These are the feet of a tracked trailer dolly. Each is carried on one outer link of a roller chain and must grip concrete and gravel, and shield the chain from stones on its outboard side.

Heights count from the line of the link's pins toward the ground, widths from the chain's centre.
- Carrier: a steel slat 66 mm wide, 22 long and 4 thick, its inner face at height 10.3. Two M5 screws enter it from the chain side at ±24.2 and reach height 16.7.
- Pads follow each other every 31.75 mm. Round the idler, neighbours stand at 30 degrees, with each link's middle 60.3 mm from the centre.
- A plate runs 48 mm inboard and a cover 45 mm outboard.
- Load: 5.5 kN on one pad in driving, 11 kN for moments.
- Rain, sun, grit.
- 19,000 a year.

Natural rubber gives grip and resists tearing. Plain, it cracks in sun and ozone, so the compound needs carbon black and an antiozonant, as in tyres. It is vulcanised onto the primed slat, so bond and shape come from one mould.

The pad is 88 mm wide and 30.6 long, which leaves 1.15 mm between neighbours on the flat. The tread is at height 24, with 9.7 mm of rubber under the slat. At 5.5 kN the flat tread, about 80 x 26.6 mm, bears 2.6 MPa. A 2 mm groove crosses it, and the outer shoulder has an 8 mm radius.

On the outboard side the rubber sweeps in as a skirt that covers the chain, down to 5 mm past the pins. There the idler leaves each pad only 60.3 - 5 = 55.3 mm x tan 15° = 14.8 mm either side of its middle. So the skirt narrows to 14.5 mm either side; at full pad length neighbours would collide.

Two 5 mm holes behind the slat's threads, 4 mm deep in the rubber, are formed by threaded M5 pins, screwed through the slat before moulding and out again after it. A plain 5 mm pin would not pass the threads' 4.2 mm core. The pins keep the threads clean, and the holes leave room for the screws' tips.

The model, in CadQuery:

```python
"""Track pad. Vulcanised onto its loose slat. The outer end is rounded like a tyre, and sweeps in as a skirt that hides the chain."""

import cadquery as cq

SIDES = (-1, 1)
SLAT_AT = 10.3
TAB_HOLE_AT = 24.2
SLAT, SLAT_CORNER, SLAT_SCREW = (22, 4, 66), 2, (5, 8)
PAD_LENGTH, PAD_WIDTH, PAD_TREAD = 30.6, 88, 24  # the tread counts from the line of the pins
PAD_GROOVE, PAD_GROOVE_AT, PAD_SHOULDER = 2, 5.5, 8
SKIRT_LENGTH, SKIRT_DEPTH, SKIRT_TIP, SKIRT_SWEEP = 29, 5, 4, 20  # the last two: its thickness at the tip, and the radius that leads there

SLAT_HOLES = [(0, way * TAB_HOLE_AT) for way in SIDES]

slat = (
    cq.Workplane("XY", origin=(0, SLAT_AT, 0))
    .box(*SLAT, centered=(True, False, True))
    .edges("|Y")
    .fillet(SLAT_CORNER)
)

end, inner = PAD_WIDTH / 2, SLAT[2] / 2
half = [(SKIRT_LENGTH / 2, -SKIRT_DEPTH), (PAD_LENGTH / 2, SLAT_AT), (PAD_LENGTH / 2, PAD_TREAD)]
groove = cq.Workplane("XY", origin=(PAD_GROOVE_AT, PAD_TREAD, 0)).box(PAD_GROOVE, 2 * PAD_GROOVE, PAD_WIDTH)
profile = (
    cq.Workplane("YZ")
    .moveTo(PAD_TREAD, -end)
    .lineTo(PAD_TREAD, end - PAD_SHOULDER)
    .radiusArc((PAD_TREAD - PAD_SHOULDER, end), -PAD_SHOULDER)
    .lineTo(SLAT_AT, end)
    .radiusArc((-SKIRT_DEPTH, inner + SKIRT_TIP), -SKIRT_SWEEP)
    .lineTo(-SKIRT_DEPTH, inner)
    .lineTo(SLAT_AT, inner)
    .lineTo(SLAT_AT, -end)
    .close()
    .extrude(PAD_LENGTH, both=True)
)
screws = (
    cq.Workplane("XZ", origin=(0, SLAT_AT, 0))
    .pushPoints(SLAT_HOLES)
    .circle(SLAT_SCREW[0] / 2)
    .extrude(-SLAT_SCREW[1])
)

pad = (
    cq.Workplane("XY")
    .workplane(offset=-end)
    .polyline(half + [(-x, y) for x, y in half[::-1]])
    .close()
    .extrude(PAD_WIDTH)
    .edges("|Z and >Y")
    .chamfer(1)
    .cut(groove)
    .intersect(profile)
    .cut(slat)  # the slat lies in the rubber
    .cut(screws)  # the mould's pins keep the threads clear, and leave room for the screws' tips
)

result = pad
```
